This suspension arm joins a caster and a drive wheel on each side of a carrier, mirrored left to right. Datum for the left: drive axle on the vehicle's centreline, x outboard, y aft, in mm.

- Underneath: caster, four M8 on 105 x 80 about (175, −520), plate 130 x 105; pivot block, 40 square and 78 long in x, welded at (232.5, −300); drive carrier, 72 x 100 at (140, 0), with M8 at (120 and 160, ±38) and 8 mm dowels at (140, ±38); link lug, 30 square, welded at y 100, x 151 to 176.
- On top: 30 mm buffers with M8 studs at (255, −540) and (158, 190).
- Frame plates pass at x 190 and 275 beside the pivot. The tyre fills x 180 to 230, y ±68. The link on the lug, 25 wide at y 100, swings beside the tail at x 178 to 194 and floats 1 mm each way.
- Loads: 1570 N up at the caster, up to 250 ahead of the pivot; 1340 N at the tyre. Proof load 1.5 times.
- 400 a year.

A flat plate reaches all these seats at one level. If every hole goes right through, the same plate turned over serves the other side, so one part covers all 400.

Thickness follows from bending at the pivot block's front edge: 1570 N x 230 mm = 361 N·m. The arm is 74 mm wide there, which leaves 5 to 6 mm to the frame plates. In 15 mm that gives 130 MPa, or 195 MPa at proof load. In 10 mm the proof load would reach 439 MPa, over the 355 MPa yield of S355.

From the pivot the arm slants inboard round the tyre and passes its inner side with 4 mm to spare. A 36 mm wide tail carries lug and buffer. The link comes within 1 mm of the tail's outer edge, so that edge is ground flush with the lug there. Corners have 10 mm radii.

The outline is plasma cut. All holes are drilled in one jig, since carrier and caster must sit true to each other, and the seats stay free of powder coat.

The model, in FreeCAD:

```python
"""Rocker."""

import FreeCAD as App
import Part
from FreeCAD import Vector

SIDES = (1, -1)
CLEAR = {3: 3.4, 4: 4.5, 5: 5.5, 6: 6.6, 8: 9}  # ISO 273 medium
CASTER_PLATE = (130, 105)
CASTER_HOLES = (105, 80)
FRONT_CASTER_X, FRONT_CASTER_Y = 175, -520
RAIL_X, CROSS_PITCH = 255, 380
CROSS_Y = [k * CROSS_PITCH for k in (-1.5, -0.5, 0.5, 1.5)]
MID_Y = CROSS_Y[2]
WHEEL_D = 150
CARRIER_X = 140
CARRIER_W = 72
CARRIER_L = 100
CARRIER_SCREWS = (40, 76)
DOWEL_HOLE = 8.2
GEARBOX_X = CARRIER_X - CARRIER_W / 2
PIVOT_Y = -300
ROCKER_T = 15
ROCKER_R = 10
LINK_PIN_L = 20
LINK_IN_X = CARRIER_X + CARRIER_W / 2
LINK_OUT_X = LINK_IN_X + LINK_PIN_L
ARM_IN_X = LINK_OUT_X
ARM_OUT_X = RAIL_X + 15
ARM_FULL = 40
FLARE_Y = -400
TAIL_W = 36
TAIL_ROOT_Y = 75
BUFFER_D = 30
STOP_PAD_Y = (-540, 565)
BUFFERS = [(RAIL_X, STOP_PAD_Y[0]), (LINK_IN_X - TAIL_W / 2, MID_Y), (RAIL_X, STOP_PAD_Y[1])]  # this arm's toe and tail; the third place is another arm's, and isn't drilled here


def grid(across, along, x=0, y=0):
    return [(x + s * across / 2, y + e * along / 2) for e in SIDES for s in SIDES]


ROCKER_TAPS = [*grid(*CASTER_HOLES, FRONT_CASTER_X, FRONT_CASTER_Y), *BUFFERS[:2]]  # M8
CARRIER_TAPS, DOWELS = grid(*CARRIER_SCREWS), [(0, e * CARRIER_SCREWS[1] / 2) for e in SIDES]
ROCKER_HOLES = [(CARRIER_X + x, y, d) for spots, d in ((CARRIER_TAPS, CLEAR[8]), (DOWELS, DOWEL_HOLE)) for x, y in spots]


def rocker_plate(corners, taps, holes=()):
    """Drawn for the left side, from the axle; the same plate turned over serves the right."""
    points = [Vector(x, y, -ROCKER_T / 2) for x, y in corners]
    outline = Part.makePolygon(points + points[:1])
    rocker = Part.Face(outline).extrude(Vector(0, 0, ROCKER_T))
    rocker = rocker.makeFillet(ROCKER_R, [e for e in rocker.Edges if e.BoundBox.ZLength > ROCKER_T / 2])
    drills = [(x, y, 8) for x, y in taps] + list(holes)
    return rocker.cut([Part.makeCylinder(d / 2, 2 * ROCKER_T, Vector(x, y, -ROCKER_T)) for x, y, d in drills])


pad_in, pad_front, pad_back = FRONT_CASTER_X - CASTER_PLATE[0] / 2, FRONT_CASTER_Y - CASTER_PLATE[1] / 2, FRONT_CASTER_Y + CASTER_PLATE[1] / 2
knee, tail, wheel = PIVOT_Y + ARM_FULL, MID_Y + BUFFER_D / 2, -WHEEL_D / 2 - ROCKER_R
outer = [(ARM_OUT_X, pad_front), (ARM_OUT_X, knee), (LINK_IN_X, wheel), (LINK_IN_X, tail)]
inner = [(LINK_IN_X - TAIL_W, tail), (LINK_IN_X - TAIL_W, TAIL_ROOT_Y), (GEARBOX_X, CARRIER_L / 2), (GEARBOX_X, -CARRIER_L / 2 - 2 * ROCKER_R),
         (ARM_IN_X, knee), (ARM_IN_X, FLARE_Y), (pad_in, pad_back), (pad_in, pad_front)]

result = rocker_plate(outer + inner, ROCKER_TAPS, ROCKER_HOLES)
Part.show(result)
```
